A small servo turns this shaft to drive a nut back and forth. Distances run from the outer face of the first bearing.

- Nut: M1.4 x 0.3, right hand, 4 mm long. Its faces move between 1.5 and 14.5 mm; the end walls, at 1.1 and 14.9 mm, are the hard stops.
- First bearing: plain acetal hole, 1.45 mm, 1.1 mm long, edge broken by 0.05 mm.
- Far bearing: plain hole, 1.05 mm, 0.8 mm long, outer face at 15.7 mm.
- Gear: bore 0.90 mm (+0.06), 1.7 mm long, pressed on outside the far bearing; its hub is the second thrust face. Total end play 0.12 mm.
- The shaft goes in from the first bearing's side, through bearing and nut, and is turned by a driver.
- Loads: 1.04 N mm at stall, 4 N thrust both ways, about 20,000 rpm.
- Greased, in damp air. 200,000 a year.

A head at one end and a pressed gear at the other trap the shaft without clips. That is a screw's shape, so it is headed from C10C wire, with thread and knurl rolled, then nickel-plated against damp. It isn't hardened, so it stays straight.

- The head is 2.5 x 0.9 mm, with a cross recess for the driver.
- Under it a neck of 2.2 mm bears on the acetal. Its ring outside the broken edge is about 1.9 mm², so 4 N gives 2.1 MPa.
- A plain 1.4 mm journal, 0.65 mm long, runs in the first bearing. Measured from the neck's thrust face, the thread starts at 1.1 mm and ends at 14.65 mm.
- The far end is 1.0 mm in diameter. It passes the nut's minor diameter of about 1.08 mm, runs in the 1.05 mm bearing, and gives the gear 0.1 mm of interference on a diamond knurl.
- The tip has a 0.1 mm chamfer to start the gear.

CAD program (FreeCAD, mm):

```python
"""Lead screw. Its origin is the neck's thrust face, up to 0.12 mm outside the first bearing's outer face; the head is towards +Z and the shaft runs towards -Z."""

import math
import FreeCAD as App
import Part
from FreeCAD import Vector

THREAD_D, PITCH = 1.4, 0.3
PITCH_D, THREAD_ROOT_D, FLANK_ANGLE = 1.18, 1.02, 30  # 1.19 with its nickel
SCREW_L, THREAD_END = 19.1, 14.65  # from the thrust face
JOURNAL_L, RUN_OUT_L = 0.65, 1.5 * PITCH
SEAT_D = 1.0
NECK_D, NECK_L = 2.2, 0.25
HEAD_D, HEAD_H, HEAD_R, HEAD_UNDER_R = 2.5, 0.9, 0.5, 0.12
CROSS_L, CROSS_W, CROSS_DEPTH, CROSS_CONE_D = 1.5, 0.3, 0.55, 1.0
TIP_CHAMFER = 0.1
THREAD_START = JOURNAL_L + RUN_OUT_L


def tan(degrees):
    return math.tan(math.radians(degrees))


def polyline(*points):
    return Part.makePolygon([Vector(x, 0, z) for x, z in points]).Edges


def corner_arc(x, z, r, start):
    """Quarter arc about (x, z), anticlockwise from the start angle."""
    angles = [math.radians(start + a) for a in (0, 45, 90)]
    return Part.Arc(*[Vector(x + r * math.cos(a), 0, z + r * math.sin(a)) for a in angles]).toShape()


top, major, flank, root = NECK_L + HEAD_H, THREAD_D / 2, PITCH_D / 2, THREAD_ROOT_D / 2

# gear seat, shank, the thread's run-out, journal, thrust neck and pan head
half = polyline((0, -SCREW_L), (SEAT_D / 2 - TIP_CHAMFER, -SCREW_L), (SEAT_D / 2, TIP_CHAMFER - SCREW_L), (SEAT_D / 2, -THREAD_END - PITCH / 2), (major, -THREAD_END),
                (major, -THREAD_START), (flank, PITCH / 3 - THREAD_START), (flank, -JOURNAL_L - PITCH / 2), (major, -JOURNAL_L), (major, 0),
                (NECK_D / 2, 0), (NECK_D / 2, NECK_L), (HEAD_D / 2 - HEAD_UNDER_R, NECK_L))
half.append(corner_arc(HEAD_D / 2 - HEAD_UNDER_R, NECK_L + HEAD_UNDER_R, HEAD_UNDER_R, -90))
half += polyline((HEAD_D / 2, NECK_L + HEAD_UNDER_R), (HEAD_D / 2, top - HEAD_R))
half.append(corner_arc(HEAD_D / 2 - HEAD_R, top - HEAD_R, HEAD_R, 0))
half += polyline((HEAD_D / 2 - HEAD_R, top), (CROSS_CONE_D / 2, top), (0, top - CROSS_CONE_D / 2), (0, -SCREW_L))
screw = Part.Face(Part.Wire(half)).revolve(Vector(0, 0, 0), Vector(0, 0, 1), 360)

cross = Part.makeBox(CROSS_L, CROSS_W, CROSS_DEPTH, Vector(-CROSS_L / 2, -CROSS_W / 2, top - CROSS_DEPTH))
cross = cross.fuse(Part.makeBox(CROSS_W, CROSS_L, CROSS_DEPTH, Vector(-CROSS_W / 2, -CROSS_L / 2, top - CROSS_DEPTH))).removeSplitter()

# the thread: its groove is half a pitch wide at the pitch diameter
over = major + PITCH / 30
narrow, wide = (PITCH / 4 + (r - flank) * tan(FLANK_ANGLE) for r in (root, over))
groove = Part.Wire(polyline((root, -narrow), (over, -wide), (over, wide), (root, narrow), (root, -narrow)))
helix = Part.Wire(Part.makeHelix(PITCH, PITCH, major).Edges)
turn = helix.makePipeShell([groove], True, True)
turns = [turn.translated(Vector(0, 0, -THREAD_START - k * PITCH)) for k in range(1, int((THREAD_END - THREAD_START) / PITCH) + 3)]

result = screw.cut([cross] + turns)
Part.show(result)
```
